- Body-side half of a walking toy's left thigh.
- Datum: hip axis; x 0 at the thigh's seam, negative toward the body; y rearward; z up; mm.
- Hip crank: an 8 spindle on the hip axis, with two opposite 50° lugs, 11.1 across and 5 long, from x -11.5. The thigh must turn 52° on it and stop at both ends.
- Fixed bar from the body at y 11, z -10.5, up to 5.2 x 7.4. The thigh swings past it from 10° back to 62° forward.
- Link: 4 thick, 5 wide, centred on x 0, running down about 11 behind hip and knee.
- Knee axis at z -48: the shin's 21 wide tongue turns there on 7.8 bores. The outer half brings a 4.8 post.
- Two 0.9 motor leads pass from hip to knee.
- Load: 3.4 N m through the lugs.
- 200,000 a year, indoors.

The pivots all run along x, so I mould this half in ABS with the pull that way, and the pivots need no slides.

The lugs turn in two pockets of about 102°, which is 50° of lug plus 52° of lift, and the pocket ends are the stops. Each lug presses at a radius of about 4.85: 3.4 N m / 2 / 4.85 mm = 350 N. Lugs 5 long would put that on 1.4 x 5 mm, or about 50 MPa. That is above the yield of ABS, about 45 MPa, so the pocket ends could dent under the full load. I therefore ask the crank's designer for lugs 8 long, and make the pockets 8.2 deep, with the hub round them to suit: 350 N on 1.4 x 8 mm is 31 MPa. Three 1 mm ribs carry the torque from the hub into the 1.6 shell.

A large window in the inner face lets the fixed bar sweep through the whole swing, and gives the leads their way in. A slot down the back clears the link by 0.4. At the knee, a boss carries the shin's tongue, takes the outer half's post and holds the screw's head on the hidden side.

The model, in FreeCAD:

```python
"""Left thigh inner."""

import math

import FreeCAD as App
import Part
from FreeCAD import Vector

WALL = 1.6
SKIN_DRAFT = 1.5
DRAFT = 0.7
SEAM = 0.04  # each half ends this short of the middle, so that the bosses close first
PLAY = 0.2
LINE_W, LINE_DEPTH, LINE_DRAFT = 0.5, 0.4, 0.5  # panel lines
REACH = 36  # bosses and ribs are drawn this long and end in the wall
CLEAR_R = 1.25
POST_R, WELL_R, BOSS_R, SPIGOT = 2.4, 2.4, 3.7, 1
CLUTCH = 52
LINK_T = 4
SPINDLE_R = 4
LUG_R, LUG_H, LUG_ANGLE = 5.55, 8, 50  # two lugs on each crank end the knee's lift; 5 long, they could dent the pockets
THIGH_L = 48
THIGH = [(-66, -20, 11.5, -16.5, 17, 0.92, 0.85), (-48, -21.6, 13.5, -16.5, 16.5, 0.92, 0.85), (-36, -22.3, 14.5, -19.3, 16.2, 0.84, 0.8),
         (-27, -22.3, 15.3, -19.5, 15.8, 0.78, 0.78), (-15, -20.8, 15.6, -11.4, 14.6, 0.82, 0.82), (0, -15, 15, -11.2, 12.4, 0.85, 0.85),
         (6, -12.2, 13, -11, 11, 0.85, 0.85), (11, -8, 8.4, -10, 8.4, 0.8, 0.8), (13.4, -2.8, 3, -6.5, 5, 0.7, 0.7)]
THIGH_TOP = 13.1
KNEE_FACE, KNEE_ARCH, KNEE_LINE = [(-25.5, 16), (-19.6, -4, 12), (-12, -14, 4)], -1.6, (-18.5, 4.8)  # facet, arch and line, from the knee
HIP_FACE = -11.5
HUB_RIBS = (90, 150, 215)  # they carry the torque of the lugs' stops into the shell
HIP_WINDOW = [(-1, -8.6, 0.8), (7.6, -6, 6), (9.6, 1, 6), (8.4, 7.4, 0.8), (12, 9.6), (22, 9.6), (22, -17.6), (8, -17.6, 5),
              (-1.5, -13, 1.5)]  # the fixed bar and the leads swing in it
KNEE_BOSS, KNEE_BOSS_R, CHEEK_R, TONGUE_X = -18.6, 10, 14, 10.5


def slope(degrees):
    return math.tan(math.radians(degrees))


def polar(radius, degrees, centre=(0, 0)):
    return centre[0] + radius * math.cos(math.radians(degrees)), centre[1] + radius * math.sin(math.radians(degrees))


def point(axes, *values):
    return Vector(*(values[axes.index(a)] for a in "xyz"))


def both_sides(corners):
    """A symmetric outline from its right half."""
    return [*corners, *((-c[0], *c[1:]) for c in reversed(corners))]


def oblong(centre, width, height, radius=0):
    return [(centre[0] + i * width / 2, centre[1] + j * height / 2, radius) for i, j in ((-1, -1), (1, -1), (1, 1), (-1, 1))]


def outline(axes, station, corners, grow=0):
    """A closed wire through corners (u, v, radius), grown all round."""
    flat = [Vector(c[0], c[1], 0) for c in corners]
    way = math.copysign(1, sum(a.cross(b).z for a, b in zip(flat, flat[1:] + flat[:1])))
    turns = []
    for k, corner in enumerate(corners):
        into, out = flat[k] - flat[k - 1], flat[(k + 1) % len(flat)] - flat[k]
        into.normalize()
        out.normalize()
        bend = math.atan2(into.cross(out).z, into.dot(out))
        mitre = Vector(into.y + out.y, -into.x - out.x, 0)
        mitre.normalize()
        mitre = mitre * (1 / math.cos(bend / 2))
        tip, radius = flat[k] + mitre * (grow * way), (*corner, 0)[2]
        radius = radius and max(radius + grow * way * math.copysign(1, bend), 0.2)
        run = radius * math.tan(abs(bend) / 2)
        middle = tip - mitre * math.copysign(radius * (1 - math.cos(bend / 2)), bend)
        turns.append([point(axes, station, p.x, p.y) for p in (tip - into * run, middle, tip + out * run)])
    edges = []
    for turn, following in zip(turns, turns[1:] + turns[:1]):
        if (turn[0] - turn[2]).Length > 1e-6:
            edges.append(Part.Arc(*turn).toShape())
        edges.append(Part.LineSegment(turn[2], following[0]).toShape())
    return Part.Wire(edges)


def slab(axes, corners, start, end, draft=DRAFT, grow=0):
    """An outline extruded from start to end; it widens by the draft on the way."""
    return Part.makeLoft([outline(axes, s, corners, grow + abs(s - start) * slope(draft)) for s in (start, end)], True, True)


def wedge(corners, draft=-DRAFT, grow=0, reach=REACH):
    """An outline extruded to both sides of the parting plane, with draft on each."""
    return Part.makeLoft([outline("xyz", s, corners, grow + abs(s) * slope(draft)) for s in (-reach, 0, reach)], True, True)


def turned(centre, profile):
    """A profile of (radius, station, corner radius) revolved about an axis along x through centre."""
    rim = outline("zyx", centre[1], [(centre[0] + c[0], *c[1:]) for c in profile])
    return Part.Face(rim).revolve(Vector(0, *centre), Vector(1, 0, 0), 360)


def pin(centre, radius, start, end, draft=DRAFT):
    """A round pin of that radius at start; it widens by the draft toward end."""
    return turned(centre, [(0, start), (radius, start), (radius + abs(end - start) * slope(draft), end), (0, end)])


def section(station, u0, u1, v0, v1, k0, k1, crown):
    """Two smooth arches that meet in the parting plane and lean away from it by the draft."""
    top, edges = u0 + (u1 - u0) * crown, []
    for high in (v0, v1):
        a, b = u0 + slope(SKIN_DRAFT) * k0 * abs(high), u1 - slope(SKIN_DRAFT) * k1 * abs(high)
        poles = [(u0, 0), (a, k0 * high), (top + k0 * (a - top), high), (top + k1 * (b - top), high), (b, k1 * high), (u1, 0)]
        arch = Part.BSplineCurve()
        arch.buildFromPolesMultsKnots([Vector(v, u, station) for u, v in poles[::1 if high > 0 else -1]], [4, 2, 4], [0, 0.5, 1], False, 3)
        edges.append(arch.toShape())
    return Part.Wire(edges)


def even(rows, count):
    """Rows at even steps, on curves that pass through the given ones and never overshoot them."""
    steps = [math.hypot(b[0] - a[0], max(abs(v - u) for u, v in zip(a[1:5], b[1:5]))) for a, b in zip(rows, rows[1:])]
    rates = [[(v - u) / h for u, v in zip(a, b)] for a, b, h in zip(rows, rows[1:], steps)]
    slopes = [rates[0], *([2 * p * q / (p + q) if p * q > 0 else 0 for p, q in zip(a, b)] for a, b in zip(rates, rates[1:])), rates[-1]]
    out = []
    for i in range(count):
        s, k = i * sum(steps) / (count - 1), 0
        while k < len(steps) - 1 and s > steps[k]:
            s, k = s - steps[k], k + 1
        t, h = s / steps[k], steps[k]
        out.append([(1 + 2 * t) * (1 - t) ** 2 * a + t * (1 - t) ** 2 * h * p + t * t * (3 - 2 * t) * b + t * t * (t - 1) * h * q
                    for a, b, p, q in zip(rows[k], rows[k + 1], slopes[k], slopes[k + 1])])
    return out


def sculpt(rows, inset=0, count=14):
    """A smooth solid through rows. With inset it is the room that a ball of that radius leaves inside."""
    rows = [(*r, 0.5)[:8] for r in rows]
    if inset:
        fine = even(rows, 600)
        rows = []
        for row in even([r for r in fine if fine[0][0] + inset <= r[0] <= fine[-1][0] - inset], 40):
            near = [(r, math.sqrt(inset ** 2 - (r[0] - row[0]) ** 2)) for r in fine if abs(r[0] - row[0]) < inset]
            rows.append([row[0], *(s * max(s * r[i] + d for r, d in near) for i, s in zip(range(1, 5), (1, -1, 1, -1))), *row[5:]])
    return Part.makeLoft([section(*r) for r in even(rows, count)], True, False, False, 8)


def sector(radius, angles, start, end, draft):
    """A slice of a round pin between two angles."""
    corners = [(0, 0), *(polar(2 * radius, angles[0] + (angles[1] - angles[0]) * k / 2) for k in range(3))]
    return slab("xyz", corners, start, end, draft).common(pin((0, 0), radius, start, end, draft))


KNEE = (0, -THIGH_L)


def ring_boss(centre, radius, face, root):
    """A round boss with a dished face."""
    s = math.copysign(1, face)
    return turned(centre,
                  [(0, root), (radius + 0.6, root), (radius - 1, face, 0.9), (radius - 3.4, face, 0.6), (radius - 4.2, face - s * 1.1, 0.6),
                   (0, face - s * 1.1)])


def thigh_loft(inset=0):
    return sculpt(THIGH, inset, 24)


def thigh_skin():
    hem, face = -THIGH_L - CHEEK_R, [(y, z - THIGH_L, *radius) for y, z, *radius in KNEE_FACE]
    cheeks = [(face[0][0], THIGH_TOP), *face, (CHEEK_R, hem, CHEEK_R - 0.5), (CHEEK_R, -THIGH_L + 15), (30, -THIGH_L + 22), (30, THIGH_TOP)]
    line = wedge(oblong((KNEE_LINE[0] - 4, KNEE_LINE[1] - THIGH_L), 8, LINE_W), LINE_DRAFT, reach=20)
    scored = thigh_loft().cut(line.cut(thigh_loft(LINE_DEPTH)))
    outside = scored.common(wedge(cheeks)).fuse([ring_boss(KNEE, KNEE_BOSS_R, KNEE_BOSS, KNEE_BOSS * 0.7),
                                                 pin((0, 0), LUG_R + 1.85, HIP_FACE, HIP_FACE + 3, 20)])
    return outside, thigh_loft(WALL).common(wedge(cheeks, grow=-WALL))


outside, room = thigh_skin()
ribs = []  # bosses and ribs that stand in the room
notches = []  # cuts that open toward the parting
windows = []  # cuts that open away from it

# A boss that takes a screw's head, with a socket for the post that it closes on
floor, seat = -SPIGOT, -SPIGOT - WALL
ribs.append(pin(KNEE, BOSS_R, 0, -REACH))
notches.append(pin(KNEE, POST_R + 0.1, floor, 0.5, 8))
windows.append(turned(KNEE,
                      [(0, floor + 0.3), (CLEAR_R, floor + 0.3), (CLEAR_R, seat), (WELL_R, seat),
                       (WELL_R + REACH * slope(DRAFT), seat - REACH), (0, seat - REACH)]))
ribs.append(pin(KNEE, BOSS_R + 1.2, -TONGUE_X - PLAY, -REACH))  # the tongue runs between these

# The knee is open in front, underneath and behind
gap = TONGUE_X + 0.4
for top, rise, radius, start, end in ((KNEE_ARCH, 1.5, 3, -26, -9), (-7, 1, 1, -10, 7), (17.5, 1, 3, 6, 20)):
    flanks = [(gap, -70), (gap - 0.2, top - rise - THIGH_L, radius)]
    notches.append(slab("yxz", [*flanks, (0, top - THIGH_L, 12), *both_sides(flanks)[2:]], start, end, 0))

# The link lies in a slot down the back
notches.append(slab("xyz", [(9, -35), (20, -35), (20, 10), (9, 10)], -LINK_T / 2 - 0.4, 1, 2))
ribs.append(pin((0, 0), SPINDLE_R + WALL, 0, -REACH))
ribs.append(pin((0, 0), LUG_R + 1.75, HIP_FACE + LUG_H + WALL, -REACH))
for angle in HUB_RIBS:
    ribs.append(slab("xyz", oblong((18.5, 0), 27, 1), -2, -REACH).rotated(Vector(0, 0, 0), Vector(1, 0, 0), angle))
windows.append(slab("xyz", HIP_WINDOW, -1, -REACH))
windows.append(pin((0, 0), SPINDLE_R + 0.1, 1, HIP_FACE - 1, 0.55))
for first in (-LUG_ANGLE / 2, 180 - LUG_ANGLE / 2):  # the crank's lugs swing in these as the knee is lifted
    windows.append(sector(LUG_R + PLAY, (first - 0.2, first + LUG_ANGLE + CLUTCH + 0.2), HIP_FACE + LUG_H + PLAY, HIP_FACE - 2, DRAFT))

# The room and all that lies beyond the rim, less the ribs
hollow = Part.makeBox(100, 400, 400, Vector(-SEAM, -200, -200)).fuse(room).cut(ribs)

result = outside.cut(hollow).cut(notches).cut(windows).removeSplitter()
Part.show(result)
```
